Lower half of a motor pod at the end of a drone's arm. Datum: rotor axis crossing the arm tube's axis; u points outward, t across, z up. 400 a year.
- Tube: 30 mm, arrives from -u, ends at u = -47, where a 9 mm harness comes out to the controller; one M3 locking screw from below at u = -61.
- Upper half: meets at z = 0. Its M3 screws come down at (-34, ±14.5) and (33.5, ±15.5); M3 screws from below at u = -82 and -73, t = ±20 draw both halves onto the tube.
- Motor: its flange lies at z = -10.5, with four M4 threads on a 29 mm circle at 45° and a 19.02 mm bore. That bore's upper bearing starts 1 mm down and needs backing on its outer ring. An 11 mm washer turns at the centre. The motor's bell, 70 mm across, turns from z = -11 down.
- Motor plug, 22 × 7, rises at u = -23; M3 screws at t = ±14.5.
- A controller, 53 × 35, reaches down to z = -2.
- Rotor thrust is 115 N upward; windings, 62 mm across, need air from above.

Thrust pushes the motor up against this part, so its screws don't have to carry the lift. I mill it from 6061: one piece then carries the motor face, the tube's bed and the controller's room, and it conducts heat.

The floor is 4 mm thick, from z = -6.5 to -10.5. A spigot 18.9 mm across and 1 mm high enters the motor's bore, centres it and backs the bearing's outer ring. A 16 mm hole through it clears the turning washer by 2.5 mm all round.

The controller's pocket is 58 × 36 mm with 4.5 mm corners for a small cutter. Two segment-shaped openings, out to a radius of 31.5 mm, let air down to the windings.

The bed is a half-round of 30.1 mm. Along the neck the joint is cut back 0.5 mm, so the clamp screws close on the tube before the halves meet. The four cover screws get threads through the full 10.5 mm. The locking screw has a flat seat.

The model, in FreeCAD:

```python
"""Pod base."""

import math
import FreeCAD as App
import Part
from FreeCAD import Vector

UP = Vector(0, 0, 1)
DOWN = Vector(0, 0, -1)
SIDES = (1, -1)
M3_CLOSE = 3.2
M3_CLEAR = 3.4
M4_CLEAR = 4.5
SPOT_D = 9


def turn(x, y, angle):
    c, s = math.cos(math.radians(angle)), math.sin(math.radians(angle))
    return x * c - y * s, x * s + y * c


ARM_TUBE_D = 30
TUBE_PLAY = 0.1
POD_R, POD_BACK, POD_NOSE, NECK_HALF, NOSE_HALF = 35, -87, 42, 19.5, 20.5
POD_TOP = 17.5
POD_UNDER = -10.5
POD_FLOOR = -6.5
NECK_END = -41
CHANNEL_END = -41.5
CHANNEL_FILLET = 5
CLAMP_GAP = 0.5
CLAMP_US = (-82, -73)
CLAMP_T = 20
CLAMP_EAR_UNDER = -5
POD_BOLT_U = -61
COVER_SCREWS = [(u, side * t) for u, t in ((-34, 14.5), (33.5, 15.5)) for side in SIDES]
NECK_FIN_PITCH = 4
GROOVE_W = 2.5
GILL_FLOOR = 3
GILL_FROM = 21.5
NECK_RIM = 2.5
NECK_RIM_R = 18.3
INLET_R = 31.5
CAVITY = (58, 36)
PHASE_U = -23
PHASE_PLUG = (22, 7)
PHASE_SCREWS = [(PHASE_U, side * 14.5) for side in SIDES]
PHASE_SEAT = POD_FLOOR - 1
BEARING_D = 19
SPIGOT_T = 1
LIP_BORE = 16
MOTOR_SCREWS = [turn(14.5, 0, 45 + 90 * k) for k in range(4)]


def line(a, b):
    return Part.LineSegment(a, b).toShape()


def corner_arc(start, centre, end):
    radius = centre.distanceToPoint(start)
    middle = centre + (start + end - centre * 2).normalize() * radius
    return Part.Arc(start, middle, end).toShape()


def prism(edges, height):
    return Part.Face(Part.Wire(edges)).extrude(Vector(0, 0, height))


def slot(a, b, width, height):
    """Slot between the end centres a and b."""
    along = (b - a).normalize() * (width / 2)
    across = Vector(-along.y, along.x, 0)
    return prism([line(a - across, b - across),
                  Part.Arc(b - across, b + along, b + across).toShape(),
                  line(b + across, a + across),
                  Part.Arc(a + across, a - along, a - across).toShape()], height)


def rounded_box(x, y, top, length, width, height, radius):
    """Box centred on x, y that hangs down from top, with round upright edges."""
    box = Part.makeBox(length, width, height, Vector(x - length / 2, y - width / 2, top - height))
    return box.makeFillet(radius, [e for e in box.Edges if e.BoundBox.ZLength > height / 2])


def pod_flank(side):
    """One long side of the pod's outline, from the back to the nose."""
    neck_r, nose_r = 14, 4
    reach = POD_R + neck_r
    neck_x = -math.sqrt(reach ** 2 - (NECK_HALF + neck_r) ** 2)
    nose_x = math.sqrt(reach ** 2 - (NOSE_HALF + neck_r) ** 2)
    neck_c = Vector(neck_x, side * (NECK_HALF + neck_r), 0)
    nose_c = Vector(nose_x, side * (NOSE_HALF + neck_r), 0)
    neck_foot = Vector(neck_x, side * NECK_HALF, 0)
    nose_foot = Vector(nose_x, side * NOSE_HALF, 0)
    neck_touch = neck_c * (POD_R / reach)
    nose_touch = nose_c * (POD_R / reach)
    corner = Vector(POD_NOSE - nose_r, side * NOSE_HALF, 0)
    corner_c = Vector(POD_NOSE - nose_r, side * (NOSE_HALF - nose_r), 0)
    corner_end = Vector(POD_NOSE, side * (NOSE_HALF - nose_r), 0)
    return [line(Vector(POD_BACK, side * NECK_HALF, 0), neck_foot),
            corner_arc(neck_foot, neck_c, neck_touch),
            Part.Arc(neck_touch, Vector(0, side * POD_R, 0), nose_touch).toShape(),
            corner_arc(nose_touch, nose_c, nose_foot),
            line(nose_foot, corner),
            corner_arc(corner, corner_c, corner_end),
            line(corner_end, Vector(POD_NOSE, 0, 0))]


def pod_outline():
    back = line(Vector(POD_BACK, -NECK_HALF, 0), Vector(POD_BACK, NECK_HALF, 0))
    body = prism([back, *pod_flank(1), *reversed(pod_flank(-1))], POD_UNDER)
    ears = [slot(Vector(CLAMP_US[0], side * CLAMP_T, 0), Vector(CLAMP_US[1], side * CLAMP_T, 0), 7, POD_UNDER)
            for side in SIDES]
    return body.fuse(ears)


def neck_rim():
    return Part.makeCylinder(NECK_RIM_R, NECK_RIM, Vector(POD_BACK, 0, 0), Vector(1, 0, 0))


def pod_inside(depth):
    """What the base loses at the joint: the tube's bed, the clamp gap, the controller's room and the cable way."""
    bed = (ARM_TUBE_D + TUBE_PLAY) / 2
    channel = Part.makeCylinder(bed, CHANNEL_END - POD_BACK + 1, Vector(POD_BACK - 1, 0, 0), Vector(1, 0, 0))
    channel = channel.makeFillet(CHANNEL_FILLET, [e for e in channel.Edges if e.CenterOfMass.x > CHANNEL_END - 0.1])
    gap = Part.makeBox(60, 60, 2 * CLAMP_GAP, Vector(NECK_END - 60, -30, -CLAMP_GAP))
    return [channel, gap,
            rounded_box(0, 0, 0, CAVITY[0], CAVITY[1], depth, 4.5),
            rounded_box(NECK_END + 5, 0, 0, 26, 19, depth, 4.5)]


def air_inlets(amount):
    r = 2.6
    x = math.sqrt((INLET_R - r) ** 2 - (GILL_FROM + r) ** 2)
    inlets = []
    for side in SIDES:
        left_c, right_c = [Vector(u, side * (GILL_FROM + r), 0) for u in (-x, x)]
        left_foot, right_foot = [Vector(u, side * GILL_FROM, 0) for u in (-x, x)]
        left_touch, right_touch = [c * (INLET_R / (INLET_R - r)) for c in (left_c, right_c)]
        inlets.append(prism([line(left_foot, right_foot),
                             corner_arc(right_foot, right_c, right_touch),
                             Part.Arc(right_touch, Vector(0, side * INLET_R, 0), left_touch).toShape(),
                             corner_arc(left_touch, left_c, left_foot)], amount))
    return inlets


def ear_relief(start, depth):
    return [rounded_box(CLAMP_US[1] - 10.5, side * (CLAMP_T + 6.5), start, 30, 20, depth, 2.6) for side in SIDES]


NECK_GROOVE_US = [-65 + k * NECK_FIN_PITCH for k in range(7)]
BASE_GROOVES = [(u, 17.5, NECK_HALF + 2, -GILL_FLOOR) for u in NECK_GROOVE_US]


def grooves(rows, amount):
    return [slot(Vector(u, side * start, floor), Vector(u, side * end, floor), GROOVE_W, amount)
            for u, start, end, floor in rows for side in SIDES]


CLAMP_SCREWS = [(u, side * CLAMP_T) for u in CLAMP_US for side in SIDES]
POD_BOLT_SEAT = POD_TOP - 0.5
# at, into, diameter, depth
POD_BASE_HOLES = [*[(Vector(u, t, 0), DOWN, 3, -POD_UNDER) for u, t in COVER_SCREWS],
                  *[(Vector(u, t, -CLAMP_GAP), DOWN, M3_CLEAR, -CLAMP_EAR_UNDER) for u, t in CLAMP_SCREWS],
                  *[(Vector(u, t, POD_FLOOR), DOWN, M4_CLEAR, POD_FLOOR - POD_UNDER) for u, t in MOTOR_SCREWS],
                  *[(Vector(u, t, POD_FLOOR), DOWN, 6.2, POD_FLOOR - PHASE_SEAT) for u, t in PHASE_SCREWS],
                  *[(Vector(u, t, PHASE_SEAT), DOWN, M3_CLEAR, PHASE_SEAT - POD_UNDER) for u, t in PHASE_SCREWS],
                  (Vector(POD_BOLT_U, 0, -POD_BOLT_SEAT - 1), UP, SPOT_D, 1),
                  (Vector(POD_BOLT_U, 0, -POD_BOLT_SEAT), UP, M3_CLOSE, 3)]
NOSE_CHAMFER = POD_NOSE - POD_R - 0.5


def pod_base_blank():
    neck = Part.makeCylinder(POD_TOP, -POD_BACK - POD_R - 2, Vector(POD_BACK, 0, 0), Vector(1, 0, 0))
    neck = neck.fuse(neck_rim()).common(Part.makeBox(60, 60, 30, Vector(POD_BACK - 3, -30, -31)))
    # the spigot centres the motor and backs its upper bearing
    spigot = Part.makeCylinder(BEARING_D / 2 - 0.05, SPIGOT_T, Vector(0, 0, POD_UNDER - SPIGOT_T))
    blank = pod_outline().fuse([neck, spigot]).removeSplitter()

    corner = Part.makePolygon([Vector(POD_NOSE - NOSE_CHAMFER, -POD_R, POD_UNDER),
                               Vector(POD_NOSE, -POD_R, POD_UNDER),
                               Vector(POD_NOSE, -POD_R, POD_UNDER + NOSE_CHAMFER),
                               Vector(POD_NOSE - NOSE_CHAMFER, -POD_R, POD_UNDER)])
    blank = blank.cut(Part.Face(corner).extrude(Vector(0, 2 * POD_R, 0)))

    for tool in [*pod_inside(-POD_FLOOR), *ear_relief(CLAMP_EAR_UNDER, 20), *air_inlets(POD_UNDER)]:
        blank = blank.cut(tool)

    plug_w = PHASE_PLUG[1] + 0.2
    plug_y = (PHASE_PLUG[0] + 0.2 - plug_w) / 2
    blank = blank.cut(slot(Vector(PHASE_U, -plug_y, 0), Vector(PHASE_U, plug_y, 0), plug_w, POD_UNDER))

    for at, into, d, depth in [*POD_BASE_HOLES, (Vector(0, 0, 0), DOWN, LIP_BORE, 20)]:
        blank = blank.cut(Part.makeCylinder(d / 2, depth, at, into))
    return blank.removeSplitter()


def make_pod_base():
    return pod_base_blank().cut(grooves(BASE_GROOVES, -20)).removeSplitter()


result = make_pod_base()
Part.show(result)
```
